This is the lower half of the housing for a drone's satellite receiver and compass, on top of two posts. Datum: midway between the posts, at the housing's underside; y aft, z up.

- Posts: aluminium tube, 12 mm outside and 10 mm bore, at x = ±8, y = 0. They end at z = 6 and stay in this part for good.
- Receiver: 32 x 46 mm, 7 high, 22 g, centred at y = 11, with its underside at z = 8. Its 3 mm cable goes down the post at x = +8.
- A lid meets this part at z = 10 on an egg-shaped rim, 54 mm wide, from y = -33 to y = 67. Its locating lip reaches 1.5 mm down, 2.2 mm inside the outline.
- Nothing magnetic near the compass.
- Rain, sun and 10 g landings.
- 100 are needed each year.

A compass rules out steel, and a shell curved in every direction at 100 a year suits printing. The base is sintered in PA12, sanded and painted.

It is a shallow bowl with a 1.6 mm wall that swells from its flat underside to the lid's rim. At the rim such a wall leaves 0.6 mm of room for the lid's lip, but below it the wall draws in, while the lip goes straight down. With 1.6 mm all round, about 0.3 mm is left at the sides at the lip's lower edge, z = 8.5, and nothing at the tail, so that a printed lid may not close. Behind the widest line, y = 11, the inside of the wall is therefore cut back by 0.3 mm, from the rim down to z = 8. That leaves 1.3 mm of wall there, and gives the lip's lower edge about 0.3 mm at the tail too.

The floor alone would give the posts little to hold, so both share one thick block, 32 x 16 mm, that rises to z = 8 and stands 2 mm out below. Its bores are 12.2 mm, for a 0.1 mm glue line, and grip each post over 8 mm. A 2 mm ceiling stops the posts at z = 6, with a 10 mm hole over each so that the cable can pass. The top of the same block is the receiver's seat. It supports the front part of the board, which is bonded there.

The part in CadQuery (millimetres):

```python
"""Antenna base. Here its underside lies at z = 560 and the posts at y = -11, so the brief's datum is (0, -11, 560)."""

import math
import cadquery as cq

SIDES = (-1, 1)
GLUE = 0.1
MAST_Y, MAST_X, MAST_D, MAST_BORE, MAST_Z = 203, 8, 12, 10, (472, 566)
CAP = [(560, -34, 42, 18, 3, 2.7), (564, -42, 52, 25, 3.2, 2.8), (571, -44, 56, 27, 3.2, 2.8), (578, -40, 53, 24, 3.1, 2.7), (582, -29, 43, 16, 2.6, 2.4), (583, -16, 30, 8, 2.2, 2.1)]
CAP_Y, CAP_PART_Z, CAP_WALL = 214, 570, 1.6
CAP_TAIL_WALL = 1.3  # beside the lid's lip, behind the widest line
RECEIVER_Z = 568


def even(rows, count):
    """Rows at even steps, on curves that pass through the given ones and never overshoot them."""
    steps = [math.hypot(b[0] - a[0], b[3] - a[3]) for a, b in zip(rows, rows[1:])]
    rates = [[(v - u) / h for u, v in zip(a, b)] for a, b, h in zip(rows, rows[1:], steps)]
    slopes = [rates[0], *([2 * p * q / (p + q) if p * q > 0 else 0 for p, q in zip(a, b)] for a, b in zip(rates, rates[1:])), rates[-1]]
    out = []
    for i in range(count):
        s, k = i * sum(steps) / (count - 1), 0
        while k < len(steps) - 1 and s > steps[k]:
            s, k = s - steps[k], k + 1
        t, h = s / steps[k], steps[k]
        out.append([(1 + 2 * t) * (1 - t) ** 2 * a + t * (1 - t) ** 2 * h * p + t * t * (3 - 2 * t) * b + t * t * (t - 1) * h * q
                    for a, b, p, q in zip(rows[k], rows[k + 1], slopes[k], slopes[k + 1])])
    return out


def waterline(row, waist, count=28):
    """Points round one row of a sculpted body, from the tail."""
    _, nose, tail, half, ahead, behind = row
    points = []
    for k in range(count):
        along, across = math.cos(math.tau * k / count), math.sin(math.tau * k / count)
        power, length = (behind, tail - waist) if along > 0 else (ahead, waist - nose)
        reach = (abs(along) ** power + abs(across) ** power) ** (-1 / power)
        points.append((-half * reach * across, waist + length * reach * along))
    return points


def closed_curve(points):
    return cq.Wire.assembleEdges([cq.Edge.makeSpline(points, periodic=True, parameters=list(range(len(points) + 1)))])


def sculpted(rows, waist, inset, count=24):
    """A smooth body through the rows, smaller all round by inset."""
    low, high, rows = rows[0][0], rows[-1][0], even(rows, count)
    first, last = ([2 * a - b for a, b in zip(*pair)] for pair in (rows[:2], rows[:-3:-1]))  # the loft runs a row past each end, and is trimmed
    rings = [[cq.Vector(x, y, row[0]) for x, y in waterline(row, waist)] for row in (first, *rows, last)]

    def moved_in(n, k):
        """A point, inset along the skin's normal; its ring stays level."""
        ring, below, above = rings[n], rings[max(n - 1, 0)], rings[min(n + 1, count + 1)]
        normal = (ring[(k + 1) % len(ring)] - ring[k - 1]).cross(above[k] - below[k]).normalized()
        rise, outward = inset * (1 - 2 * (ring[k].z - low) / (high - low)), cq.Vector(normal.x, normal.y, 0)
        return ring[k] + cq.Vector(0, 0, rise) - outward * ((inset + rise * normal.z) / outward.Length**2)

    body = cq.Solid.makeLoft([closed_curve([moved_in(n, k) for k in range(len(ring))]) for n, ring in enumerate(rings)])
    return cq.Workplane(obj=body).intersect(slab(low + inset, high - inset))


def cap_skin(inset=0):
    return sculpted(CAP, 0, inset)


def slab(low, high):
    """All that lies between two levels."""
    return cq.Workplane("XY", origin=(0, 0, low)).rect(1200, 1200).extrude(high - low)


tail = cq.Workplane("XY", origin=(0, 0, RECEIVER_Z)).box(60, 60, 3, centered=(True, False, False))
base = (
    cap_skin()
    .intersect(slab(0, CAP_PART_Z))
    .cut(cap_skin(CAP_WALL))
    .cut(cap_skin(CAP_TAIL_WALL).intersect(tail))  # the lip goes straight down, where the wall draws in
)

# sockets for the posts; the receiver sits on them
sockets = (
    cq.Workplane("XY", origin=(0, MAST_Y - CAP_Y, RECEIVER_Z))
    .slot2D(2 * MAST_X + MAST_D + 4, MAST_D + 4)
    .extrude(CAP[0][0] - RECEIVER_Z - 2)
)
posts = cq.Workplane("XY", origin=(0, MAST_Y - CAP_Y, MAST_Z[1])).pushPoints([(s * MAST_X, 0) for s in SIDES])
base = (
    base.union(sockets)
    .cut(posts.circle(MAST_D / 2 + GLUE).extrude(-10))
    .cut(posts.circle(MAST_BORE / 2).extrude(4, both=True))
)

result = base
```
